Design the rubber for a bearing seal that keeps grease in and dust and splash out. Distances run outward from the plane of the balls.

It is bonded to a flat steel washer, 0.35 thick, with a 32 hole and its inner face at 5.7. A ground steel ring of 27.6 turns inside it at 1,500 rpm. The ball cage comes out to 5.1.

A steel shield covers it. The shield's flat inner face is at 7.65, and its side wall is 37.3 across inside. The washer is loose in its seat, and the lip's drag would turn it, so the rubber must also press against the shield to hold it still.

During greasing, old grease has to escape outward past the seal. Drag should be low. -15 to +80 °C; 40,000 a year.

Grease and 80 °C suit nitrile rubber, pressed and cured onto the washer.

The lip's free bore is 27.1, so the 27.6 ring stretches it by 0.25 a side. It slopes outward at 30 degrees: dirt pushes it shut, while grease from inside lifts it and escapes. It swings on a neck only 0.45 thick, which keeps pressure and drag low. Its tip ends at 6.9 when free. Stretched over the ring, the lip swings up by some 22 degrees and the tip comes to about 7.4, leaving about 0.25 to the shield for lifting. That is enough: a lift of 0.1 already opens a gap of about 0.1 for the grease.

A pad covers the washer out to 36.8, just inside the shield's wall. On its outer edge stands a bead, 0.9 wide, that reaches 7.95. The shield squeezes it by 0.3, and that holds the washer against turning.

Nothing hangs below the washer's inner face, so the cage stays 0.6 clear.

The part in CadQuery (millimetres):

```python
"""Seal lip. Bonded round the carrier's hole and drawn free: the lip slopes outward and is smaller than the land that stretches it."""

from math import radians, tan
import cadquery as cq

SHEET = 0.35
SHIELD_Z = 8
SEAL_SEAT_Z = 5.7
CARRIER_HOLE = 32
LIP_D, LIP_ROOT_D, LIP_TIP, LIP_T, LIP_SLOPE = 27.1, 29.2, 0.6, 1.1, 30
FLEX_D, FLEX_L, FLEX_T = 29.8, 0.3, 0.45  # the thin neck on which the lip swings, so that it presses with only 3 N
PAD_D, PAD_HOLE, PAD_T = 36.8, 31, 0.9  # the rubber that is bonded to the carrier
BEAD_W, BEAD_SQUEEZE = 0.9, 0.3  # the shield's crown presses on it and keeps the carrier tight on its shoulder
RIM_Z = SEAL_SEAT_Z + SHEET

tip = SEAL_SEAT_Z + (LIP_ROOT_D - LIP_D) / 2 * tan(radians(LIP_SLOPE))
neck, pad, bead = SEAL_SEAT_Z + FLEX_T, RIM_Z + PAD_T, SHIELD_Z - SHEET + BEAD_SQUEEZE
lip = (
    cq.Workplane("XZ")
    .polyline([
        (LIP_D / 2, tip), (LIP_ROOT_D / 2, SEAL_SEAT_Z), (CARRIER_HOLE / 2, SEAL_SEAT_Z), (CARRIER_HOLE / 2, RIM_Z),
        (PAD_D / 2, RIM_Z), (PAD_D / 2, bead), (PAD_D / 2 - BEAD_W, bead), (PAD_D / 2 - BEAD_W, pad), (PAD_HOLE / 2, pad),
        (FLEX_D / 2 + FLEX_L, neck), (FLEX_D / 2, neck), (LIP_ROOT_D / 2, SEAL_SEAT_Z + LIP_T), (LIP_D / 2, tip + LIP_TIP),
    ])
    .close()
    .revolve(360, (0, 0, 0), (0, 1, 0))
)

result = lip
```
